A satellite receiver stands on a short mast above one arm of a drone, away from the power leads. The part to be designed carries that mast on the arm.

- Arm: a round carbon tube, 50 mm outside with a 2 mm wall, free over a length of 125 mm. It has one 7 mm cable hole in its top and must get no others.
- Mast: a 12 mm tube, square to the arm, its lower end 31 mm above the arm's axis.
- A signal cable in a 7 mm bush runs from the arm's hole up into the mast.
- The receiver weighs 40 g. Allow for a 50 N knock at 92 mm above the arm's axis.
- It is slid on from the arm's outer end, before that end is closed.
- Outdoors, -20 to 60 °C; 100 a year.

No new holes are allowed in the arm, so the foot is a slit ring that grips the tube. The knock gives 50 N x 92 mm = 4.6 N m, or 184 N of friction at the tube's surface. One M4 screw across the slit supplies the grip, and the ring is 16 mm long to spread it over the thin carbon wall.

The screw passes one ear freely and threads into the other, which is 7.5 mm thick, so no nut is needed. It lies 9 mm off the tube's surface. At 8 mm its 7 mm head would overlap the blend at the ear's root by 0.8 mm and stand 0.1 mm off its seat on that side; at 9 mm it clears the blend by 0.16 mm and ends 1 mm short of the ear's end.

On top, an 18 mm wide seat rises to 44 mm above the arm's axis. Its 12.1 mm socket is 13 mm deep and leaves room for adhesive round the mast. A 7 mm hole goes on down to the arm's own hole, so the cable stays covered all the way.

The foot is milled from 6061, which needs no tooling for 100 pieces.

The part in FreeCAD (millimetres):

```python
"""Mast foot. The origin lies on the arm's axis under the mast; +x is up and z runs along the arm."""

import math
import FreeCAD as App
import Part
from FreeCAD import Vector

TUBE_D = 50
CLEAR = {3: 3.4, 4: 4.5, 5: 5.5, 6: 6.6}
CLAMP_H = 14
CLAMP_WALL = 3.5
CLAMP_BLEND = 3.2
CLAMP_EAR, CLAMP_SLIT, CLAMP_EAR_L, CLAMP_SCREW = (-6, 9), 3, 13.5, 9  # the screw's head clears the blend at the ear's root
MAST_D = 12
MAST_FROM = 31
MAST_FOOT_W, MAST_FOOT_TOP, MAST_WAY = 18, 44, 7
X = Vector(1, 0, 0)
Z = Vector(0, 0, 1)


def rod(at, way, d, length):
    """A cylinder that starts at a point and runs along a direction."""
    return Part.makeCylinder(d / 2, length, Vector(*at), way)


def round_corners_on(shape, d, radius):
    """Blends the corners where lugs meet a circle about the origin."""
    corners = []
    for e in shape.Edges:
        c = e.CenterOfMass
        if abs(c.z) < 1e-4 and abs(math.hypot(c.x, c.y) - d / 2) < 1e-4 and abs(c.y) > 1e-4:
            corners.append(e)
    return shape.makeFillet(radius, corners)


def bore_with_lead_in(d, half):
    """The bore, with the chamfers at its mouths."""
    r = d / 2
    profile = Part.makePolygon([
        Vector(0, 0, -half),
        Vector(0, r + 0.5, -half),
        Vector(0, r, -half + 0.5),
        Vector(0, r, half - 0.5),
        Vector(0, r + 0.5, half),
        Vector(0, 0, half),
        Vector(0, 0, -half),
    ])
    return Part.Face(profile).revolve(Vector(0, 0, 0), Z, 360)


def clamp(bore, face, face_w, half):
    """A slit ring with a seat toward +x and two ears toward +y."""
    outside = bore + 2 * CLAMP_WALL
    ring = Part.makeCylinder(outside / 2, 2 * half, Vector(0, 0, -half))
    seat = Part.makeBox(face, face_w, 2 * half, Vector(0, -face_w / 2, -half))
    ears = Part.makeBox(CLAMP_EAR[1] - CLAMP_EAR[0], bore / 2 + CLAMP_EAR_L, 2 * half,
                        Vector(CLAMP_EAR[0], 0, -half))
    body = ring.multiFuse([seat, ears]).removeSplitter()
    body = round_corners_on(body, outside, CLAMP_BLEND)
    slit = Part.makeBox(CLAMP_SLIT, bore + CLAMP_EAR_L, 2 * half, Vector(-CLAMP_SLIT / 2, 0, -half))
    return body.cut(bore_with_lead_in(bore, half)).cut(slit)


def pinch_holes(bore):
    at = (0, bore / 2 + CLAMP_SCREW, 0)
    return [
        rod(at, -X, CLEAR[4], -CLAMP_EAR[0] + 1),
        rod(at, X, 4, CLAMP_EAR[1] + 1),
    ]


part = clamp(TUBE_D, MAST_FOOT_TOP, MAST_FOOT_W, CLAMP_H / 2 + 1)
for hole in pinch_holes(TUBE_D):
    part = part.cut(hole)
part = part.cut(rod((MAST_FOOT_TOP, 0, 0), -X, MAST_D + 0.1, MAST_FOOT_TOP - MAST_FROM))
part = part.cut(rod((0, 0, 0), X, MAST_WAY, MAST_FOOT_TOP))

result = part.removeSplitter()
Part.show(result)
```
